- Where the front rim and rear shell of a robot's head meet, this part keeps their edges flush at one side. The same part serves the other side.
- Datum: the seam, and the centre of the head.
- Rim: ABS, 3 mm thick. Inside, at the seam, it is a full oval (exponent 3) of half width 165.5 and half height 120.5, which narrows by 0.05 mm per mm forwards.
- Rear shell: nearly the same inside at the seam; 6 mm further back its half width is 165.1 and its half height 119.8. It slides on from behind and comes off for service.
- Keep clear: a neck opening, 62 mm either side of the centre, and air holes in the rim from 14.7 mm ahead of the seam.
- Load: a hand pressing the shell's edge inwards, 44 N with margin.
- Painted parts, rim and shell on the inside too; nothing may need force to fit.
- Quantity: 200 a year.

A short tab would hold the edge at one spot only, so I make a long C that follows the oval from top to bottom. It ends 72 mm from the centre, clear of the neck opening.

It is 16 mm wide. The front 9 mm fit the rim with a glue gap of 0.15 mm and stop 10 mm ahead of the seam, short of the air holes. The rear part steps in to 0.9 mm of play. The shell narrows as it slides on. With that step alone, about 0.2 mm is left at the side of the tip, but along the top and bottom the lip stands about 0.1 mm into the shell, which jams. So the lip's outside also stays at least 0.3 mm inside the shell all along the C; this takes up to 0.4 mm off its last 3 mm.

ABS bonds well to an ABS rim, and a curved strip like this prints without a tool. The rim is painted inside, so the 9 mm where the C is glued must be masked or rubbed bare first. The free lip is 3.5 mm thick at its root. If 44 N act on 20 mm of it, 7 mm out, bending is 308 / 41 mm³ = 7.5 MPa. That pulls across the printed layers, their weak direction, so the part needs thick walls and a load test.

The model, in FreeCAD:

```python
"""Rim tongue. Bonded inside the rim; the head shell slides over its free edge.
The origin is the centre of the head, on the seam; z points out to the side and y to the rear."""

import math
import FreeCAD as App
import Part
from FreeCAD import Vector

SIDES = (-1, 1)  # left and right as a visitor sees them
WALL = 3  # formed ABS
BOND = 0.15  # glue line
HEAD_Z = 982
RIM_ROWS = [(-115, 163, 118, 3), (10, 169, 124, 3)]
SKULL_ROWS = [(-8, 169, 124, 3), (18, 166, 121, 3), (45, 151, 111, 2.9), (68, 126, 91, 2.7), (82, 96, 66, 2.6), (88, 72, 46, 2.5)]  # the rear shell
TONGUE_X, TONGUE_GLUED, TONGUE_FREE, TONGUE_PLAY, TONGUE_T = 72, 10, 6, 0.9, 3.5
SHELL_PLAY = 0.3  # least gap between lip and rear shell


def sin(a):
    return math.sin(math.radians(a))


def cos(a):
    return math.cos(math.radians(a))


def block(x0, x1, y0, y1, z0, z1):
    return Part.makeBox(abs(x1 - x0), abs(y1 - y0), abs(z1 - z0), Vector(min(x0, x1), min(y0, y1), min(z0, z1)))


def faired(rows, sizes):
    """A draughtsman's spline through rows: the row at any distance along it, and the distances of the given rows."""
    h = [math.dist(a[:sizes], b[:sizes]) for a, b in zip(rows, rows[1:])]
    run, bend = [sum(h[:k]) for k in range(len(rows))], [[0] * len(rows[0]) for _ in rows]
    for _ in range(40):
        for k in range(1, len(rows) - 1):
            bend[k] = [(6 * ((c - b) / h[k] - (b - a) / h[k - 1]) - h[k - 1] * p - h[k] * q) / (2 * (h[k - 1] + h[k]))
                       for a, b, c, p, q in zip(*rows[k - 1:k + 2], bend[k - 1], bend[k + 1])]

    def row(s):
        k = min(max(sum(r <= s for r in run) - 1, 0), len(h) - 1)
        t = (s - run[k]) / h[k]
        return [a + (b - a) * t - h[k] ** 2 * t * (1 - t) * (p * (2 - t) + q * (1 + t)) / 6 for a, b, p, q in zip(rows[k], rows[k + 1], bend[k], bend[k + 1])]
    return row, run


def stations(run, step, least=2):
    counts = [max(round((b - a) / step), least) for a, b in zip(run, run[1:])]
    return [a + (b - a) * k / n for a, b, n in zip(run, run[1:], counts) for k in range(n)] + [run[-1]]


def oval(a, b, n, angle):
    """A point of an oval with half axes a and b; n is 2 for an ellipse and more for a fuller one."""
    r = (abs(sin(angle)) ** n + abs(cos(angle)) ** n) ** (-1 / n)
    return a * r * sin(angle), b * r * cos(angle)


def spline(points, start, end):
    """A cubic spline through points, one unit of parameter apart, with the given end derivatives."""
    c = list(points)
    for _ in range(40):
        c[0] = (points[0] * 3 + start - c[1]) * 0.5
        for k in range(1, len(c) - 1):
            c[k] = (points[k] * 6 - c[k - 1] - c[k + 1]) * 0.25
        c[-1] = (points[-1] * 3 - end - c[-2]) * 0.5
    poles = [points[0], points[0] + start * (1 / 3), *c[1:-1], points[-1] - end * (1 / 3), points[-1]]
    curve = Part.BSplineCurve()
    curve.buildFromPolesMultsKnots(poles, [4] + [1] * (len(points) - 2) + [4], [float(k) for k in range(len(points))], False, 3)
    return curve.toShape()


def head_form(rows, depth, flat):
    """A loft of ovals along y, so deep under its skin; the row numbered flat is closed by a wall."""
    row, run = faired(rows, 3)

    def point(s, t):
        y, a, b, n = row(s)
        x, z = oval(a, b, n, t)
        return Vector(x, y, HEAD_Z + z)
    levels, wires = stations(run, 14), []
    for s in levels:
        points = []
        for t in range(180, 540, 9):
            normal = (point(s, t + 1) - point(s, t - 1)).cross(point(s + 0.2, t) - point(s - 0.2, t))
            normal.normalize()
            points.append(point(s, t) - normal * depth)
        if s in (levels[0], levels[-1]):
            y = row(s)[0] + (depth if s == levels[flat] else 0) * (1 if flat == 0 else -1)
            points = [Vector(p.x, y, p.z) for p in points]
        ways = [(point(s, t + 1) - point(s, t - 1)) * 4.5 for t in range(180, 541, 90)]
        wires.append(Part.Wire([spline((points * 2)[10 * k:10 * k + 11], ways[k], ways[k + 1]) for k in range(4)]))
    return Part.makeLoft(wires, True, False, False, 8)


def rim_form(depth=0):
    return head_form(RIM_ROWS, depth, 0)


def skull_form(depth=0):
    return head_form(SKULL_ROWS, depth, -1)


TONGUES = [App.Placement(Vector(0, 0, HEAD_Z), App.Rotation(Vector(0, 1, 0), s * 90)) for s in SIDES]

glued = rim_form(WALL + BOND).common(block(TONGUE_X, 200, -TONGUE_GLUED, -1, 800, 1200))
free = rim_form(WALL + TONGUE_PLAY).common(block(TONGUE_X, 200, -1, TONGUE_FREE, 800, 1200)).common(skull_form(WALL + SHELL_PLAY))  # the shell narrows over the lip
p = glued.fuse(free).cut(rim_form(WALL + TONGUE_PLAY + TONGUE_T)).removeSplitter()

result = p.transformed(TONGUES[1].inverse().toMatrix())
Part.show(result)
```
